On each side of a robot's base, a drive wheel and a smaller rear wheel share one rocking arm; 800 a year. Positions are y backwards from the robot's middle, and height above the floor. The arm swings on an M12 shoulder screw at y = 66, height 50. The drive wheel's fixed axle, 14 mm with two flats 12 apart, is at y = 20, height 85, and reacts up to 15 N m. The rear wheel runs on an M10 bolt at y = 160, height 50. Between the pivot's washer and the drive wheel's tyre there are 18 mm of width. The chassis plate above, 10 mm thick with its underside at height 70, is open over the arm from y = −6 to 76, and must stop it at 7° with the drive wheel up and 4.5° with it down. Each arm carries about 330 N; allow three times that for sills and kerbs.

The arm is flat, so I cut it by laser from 12 mm mild steel; only the two threads need a drill and tap. The threads set the thickness: the pivot's M12 gets one diameter of engagement and the wheel's M10 a little more, with no nuts in the narrow gap. Strength is no problem. The rear wheel takes a third of the load, so at three times the static load 330 N × 94 mm = 31 N m acts on a section about 29 mm high, which gives 18 MPa.

A 12.3 × 14.4 mm slot holds the drive axle by its flats, so the motor's reaction goes straight into the plate.

The outline does the rest. It rises through the chassis opening to reach the higher drive axle. Its nose, at y = −24, and its heel, at y = 144, lie under solid chassis plate. Their heights, 59 and 64 mm, make them touch at 7° and 4.5°, so no separate stops are needed. Zinc plating protects it from rust.

The part in CadQuery (millimetres):

```python
"""Wheel rocker."""

import math
import cadquery as cq

CHASSIS_Z = (70, 80)
WHEEL_D = 170
WHEEL_Y = 20
AXLE_D = 14
AXLE_FLATS = 12
OMNI_D = 100
OMNI_BOLT = (10, 55)
REAR_WHEEL_Y = 160
ROCKER_X, PIVOT, ROCKER_RANGE, ROCKER_NOSE, ROCKER_HEEL, ROCKER_BOSS = (130, 142), (66, 50), (-4.5, 7), -24, 144, 16
PIVOT_THREAD = (12, 18)


def outline(points):
    """A closed sketch through (u, v) or (u, v, corner radius)."""
    corners = [p[:2] for p in points]
    sketch = cq.Sketch().polygon([*corners, corners[0]])
    for u, v, radius in (p for p in points if len(p) == 3):
        sketch = sketch.reset().vertices(cq.selectors.NearestToPointSelector((u, v, 0))).fillet(radius)
    return sketch.reset()


def about(middle, size):
    return middle - size / 2, middle + size / 2


FLOOR, PLATE = CHASSIS_Z
AXLE_Z = WHEEL_D / 2


def rocker_outline():
    """It lies under the chassis, and rises through it to the drive wheel's axle. The nose meets the chassis over a sill, the heel over a hollow."""
    (y, z), r, tail = PIVOT, ROCKER_BOSS, OMNI_D / 2
    heel, nose = [z + (FLOOR - z + (end - y) * math.sin(a)) / math.cos(a) for end, a in zip((ROCKER_HEEL, ROCKER_NOSE), map(math.radians, ROCKER_RANGE))]
    back, (front, rear) = tail + 10, about(WHEEL_Y, 2 * r + 4)
    return [(ROCKER_NOSE, nose), (ROCKER_NOSE, nose - 12, 4), (y - r, z - r, 40), (y + r, z - r, 40), (REAR_WHEEL_Y + r - 2, tail - r + 2, 10), (REAR_WHEEL_Y + r - 2, back, 8), (ROCKER_HEEL + 4, back),
            (ROCKER_HEEL, heel), (y + 6, z + r, 10), (rear, AXLE_Z + r + 2, 12), (front, AXLE_Z + r + 2, 12), (front, nose, 4)]


points = rocker_outline()
thickness = ROCKER_X[1] - ROCKER_X[0]

part = cq.Workplane("YZ").placeSketch(outline(points)).extrude(thickness)

axle_slot = (
    cq.Workplane("YZ")
    .center(WHEEL_Y, AXLE_Z)
    .rect(AXLE_FLATS + 0.3, AXLE_D + 0.4)
    .extrude(thickness)
    .edges("|X")
    .fillet(1)
)
pivot_hole = cq.Workplane("YZ").center(*PIVOT).circle(PIVOT_THREAD[0] / 2).extrude(thickness)
omni_hole = cq.Workplane("YZ").center(REAR_WHEEL_Y, OMNI_D / 2).circle(OMNI_BOLT[0] / 2).extrude(thickness)

result = part.cut(axle_slot).cut(pivot_hole).cut(omni_hole)
```
